This is the body of a servo motor, 1,500 a year, within a 205 mm square; it joins two end shields and takes heat and 306 N m from the stator core, both at up to 110 °C. Measured from its front face and the shaft's axis (x right from behind, y up), it is 281 mm long; 185.9 mm shield spigots enter 7 mm at both ends, with 4 mm dowels at (38, −94); the core, 180.25 mm across (±0.065 mm from lot to lot, the sheets of one lot alike within 0.03 mm) with a 10 × 2 mm tongue below, lies from 30 to 210 mm, with windings 176 mm across behind it; eight M8 tie bolts pass at (±53, ±89) and (±89, ±53), and M16 heads at (±84, ±84) need socket room. On the sealed roof sit connectors at x 0, 210 back (M4 on a 32 mm square, 31 mm O-ring) and x −35.5, 230 back (M3, 19.8 mm, 17 mm), and M8 eyes at x −31, 13 back and x 19, 242 back.

Everything that runs the full length can come from one die, so I extrude 6063: outline, 177 mm bore, tongue groove and eight 10 mm bolt channels. The aluminium also spreads the core's heat.

The core's seat is bored to 180 mm from the front and ends at 210 mm, where the raw bore leaves a 1.5 mm shoulder. The 0.25 mm of interference loses 11e-6 × 180 × 90 = 0.18 mm at 110 °C; I estimate that the rest still holds far more than 306 N m. The smallest core in the widest H7 bore would start with only 0.25 − 0.065 − 0.04 = 0.145 mm and come loose at 110 °C, so each lot of sheets is measured and its housings are bored to keep the 0.25 mm. At 160 °C the bore opens by 0.58 mm, so the core drops in.

The groove reaches a radius of 92.3 mm. Both spigot seats are therefore bored to 186 mm, past it, and the O-rings meet an unbroken face.

Corner reliefs with R16 roots keep every wall 18 mm from an M16 bolt's centre. The roof is at least 15 mm thick at the eyes' 14 mm deep holes and 13 mm at the connectors' 10 mm ones, so all these threads stay blind. Holes of 28 and 14 mm let the leads hang free inside the O-rings.

The part in CadQuery (millimetres):

```python
"""Housing."""

import math
import cadquery as cq

FLANGE = 205
FLANGE_T = 24
BODY_END_AT = 321
SIDE_BOW = 6
RELIEF_X, RELIEF_Y = 64, 66  # the corner reliefs begin here
RELIEF_R = 16
EDGE_R = 3
REAR_FLANGE_T = 16
HOUSING_END_AT = BODY_END_AT - REAR_FLANGE_T
HOUSING_L = HOUSING_END_AT - FLANGE_T
EXTRUDED_BORE = 177
CORE_SEAT_D = 180
CORE_KEY_W, CORE_KEY_H, CORE_KEY_PLAY, CORE_KEY_R = 10, 2, 0.3, 0.5  # a tongue under the stator clocks it in a groove of the extrusion
SEAT_D = 186  # the shields' seats are bored past that groove, so that their O-rings meet a whole face
SEAT_LEAD = 1  # 30 degrees, for the O-rings
FRONT_SEAT_L, REAR_SEAT_L = 8, 11
TIE_ALONG, TIE_OUT = 53, 89  # a tie bolt in each of the eight lobes
TIES = [(sx * x, sy * y) for x, y in ((TIE_ALONG, TIE_OUT), (TIE_OUT, TIE_ALONG)) for sx in (1, -1) for sy in (1, -1)]
TIE_CHANNEL = 10
DOWEL = (38, -94)  # clocks each shield
DOWEL_IN = 7
DOWEL_HOLE = 4.5
PITCH = {3: 0.5, 4: 0.7, 5: 0.8, 6: 1, 8: 1.25, 12: 1.75}
TAP_DRILL = {3: 2.5, 4: 3.3, 5: 4.2, 6: 5, 8: 6.8, 12: 10.2}
CHIP_ROOM = 2.5  # pitches drilled beyond a blind thread
POWER = dict(x=0, at=234, holes=32, screw=4, thread=8.5, roof_hole=28)
SIGNAL = dict(x=-35.5, at=254, holes=19.8, screw=3, thread=7, roof_hole=14)
FRONT_EYE = (-31, 37)
REAR_EYE = (19, 266)
EYE_D = 8
EYE_THREAD, EYE_HOLE = 12, 14  # blind, so the casing stays sealed with an eye taken out
CORE_AT, CORE_L = 54, 180
CORE_END_AT = CORE_AT + CORE_L


def lean(height, angle):
    return height * math.tan(math.radians(angle))


def drill_depth(d, thread):
    return round(thread + CHIP_ROOM * PITCH[d], 1)


def turned(corners):
    """A solid of revolution about z, through corners (r, z)."""
    return cq.Workplane("XZ").polyline(corners).close().revolve(360, (0, 0, 0), (0, 1, 0))


def roof():
    """The flat top, drawn on in (x, station); extrusions go down into the body."""
    return cq.Workplane("XZ", origin=(0, FLANGE / 2, -FLANGE_T))


def tapped(spots, d, thread, depth=None):
    """The room of blind tapped holes that go down from the roof."""
    drilled = roof().pushPoints(spots).circle(TAP_DRILL[d] / 2).extrude(depth or drill_depth(d, thread))
    return roof().pushPoints(spots).circle(d / 2).extrude(thread).union(drilled)


def body():
    """Flat above and below, bowed at the sides, relieved at the corners for the mounting bolts."""
    half = FLANGE / 2
    side = half - SIDE_BOW
    return (
        cq.Workplane("XY")
        .moveTo(side, -RELIEF_Y)
        .threePointArc((half, 0), (side, RELIEF_Y))
        .lineTo(RELIEF_X, RELIEF_Y)
        .lineTo(RELIEF_X, half)
        .lineTo(-RELIEF_X, half)
        .lineTo(-RELIEF_X, RELIEF_Y)
        .lineTo(-side, RELIEF_Y)
        .threePointArc((-half, 0), (-side, -RELIEF_Y))
        .lineTo(-RELIEF_X, -RELIEF_Y)
        .lineTo(-RELIEF_X, -half)
        .lineTo(RELIEF_X, -half)
        .lineTo(RELIEF_X, -RELIEF_Y)
        .close()
        .extrude(HOUSING_L)
        .edges("|Z")
        .filter(lambda e: abs(e.Center().x) > RELIEF_X + 1 or abs(e.Center().y) > RELIEF_Y + 1)
        .fillet(EDGE_R)
        .edges("|Z")
        .filter(lambda e: abs(e.Center().x) < RELIEF_X + 1 and abs(e.Center().y) < RELIEF_Y + 1)
        .fillet(RELIEF_R)
    )


def connector_screws(size):
    return [(size["x"] + i * size["holes"] / 2, size["at"] + j * size["holes"] / 2) for j in (-1, 1) for i in (-1, 1)]


def extruded_bore():
    key = (
        cq.Workplane("XY", origin=(0, -CORE_SEAT_D / 2, 0))
        .rect(CORE_KEY_W + 2 * CORE_KEY_PLAY, 2 * (CORE_KEY_H + CORE_KEY_PLAY))
        .extrude(HOUSING_L)
        .edges("|Z")
        .fillet(CORE_KEY_R)
    )
    return cq.Workplane("XY").circle(EXTRUDED_BORE / 2).extrude(HOUSING_L).union(key)


seat, core, lead, stop = SEAT_D / 2, CORE_SEAT_D / 2, lean(SEAT_LEAD, 30), CORE_END_AT - FLANGE_T
housing = (
    body()
    .cut(extruded_bore())
    .cut(turned([(0, 0), (seat + lead, 0), (seat, SEAT_LEAD), (seat, FRONT_SEAT_L), (core + lead, FRONT_SEAT_L), (core, FRONT_SEAT_L + SEAT_LEAD), (core, stop), (0, stop)]))
    .cut(turned([(0, HOUSING_L - REAR_SEAT_L), (seat, HOUSING_L - REAR_SEAT_L), (seat, HOUSING_L - SEAT_LEAD), (seat + lead, HOUSING_L), (0, HOUSING_L)]))
    .cut(cq.Workplane("XY").pushPoints(TIES).circle(TIE_CHANNEL / 2).extrude(HOUSING_L))
)
for z in (0, HOUSING_L - DOWEL_IN):
    housing = housing.cut(cq.Workplane("XY", origin=(*DOWEL, z)).circle(DOWEL_HOLE / 2).extrude(DOWEL_IN))
for size in (POWER, SIGNAL):
    # the leads hang free in it, and turn with the elbow
    housing = housing.cut(roof().moveTo(size["x"], size["at"]).circle(size["roof_hole"] / 2).extrude(FLANGE / 4))
    housing = housing.cut(tapped(connector_screws(size), size["screw"], size["thread"]))
housing = housing.cut(tapped([FRONT_EYE, REAR_EYE], EYE_D, EYE_THREAD, EYE_HOLE))

result = housing
```
